A ball screw stands free at its front end inside a hollow steel rod. Design a ring that keeps this end near the middle of the rod's 16 mm bore.

The screw steps down from 8 mm to a 6 mm journal. Measured from that step, the rear side of a circlip's groove lies 6 mm along the journal. The screw turns at up to 2,700 rpm while the rod slides over the ring at up to 450 mm/s. The ring meets no working force, only the weight of the screw's end. Air in front of it has to get past as the rod moves, or the rod would pump. There is some grease and no water. 2,000 a year are needed.

It rubs in a steel bore at up to about 2.2 m/s with hardly any load, which suits acetal. Moulding gives the flutes for nothing.

The ring is 15.6 mm across, so with the play on the journal the screw's end can stray 0.3 mm before the rod's bore holds it. The 6.2 mm bore turns freely on the journal, and a length of 5.8 mm leaves 0.2 mm of end play before the circlip.

Six flutes, 4.4 mm wide, are sunk into the rim and open about 50 mm² for the air, a quarter of the rod's bore. Between them stand lobes nearly 4 mm wide, which do the guiding, and 2.1 mm of wall remains round the journal. The flutes run straight through, so a plain two-part mould releases them. Both ends are chamfered by 0.3 mm.

The part in CadQuery (millimetres):

```python
"""Tip ring."""

import cadquery as cq

LEAD_IN = 0.3
RING_D, RING_BORE, RING_L, RING_FLUTES, RING_FLUTE_D = 15.6, 6.2, 5.8, 6, 4.4

result = (
    cq.Workplane("XY")
    .circle(RING_D / 2)
    .extrude(RING_L)
    .edges("%CIRCLE")
    .chamfer(LEAD_IN)
    .faces(">Z")
    .workplane(origin=(0, 0, RING_L))
    .hole(RING_BORE)
    .faces(">Z")
    .workplane(origin=(0, 0, RING_L))
    .polarArray(RING_D / 2 - 0.4, 0, 360, RING_FLUTES)  # air passes through the flutes
    .hole(RING_FLUTE_D)
)
```
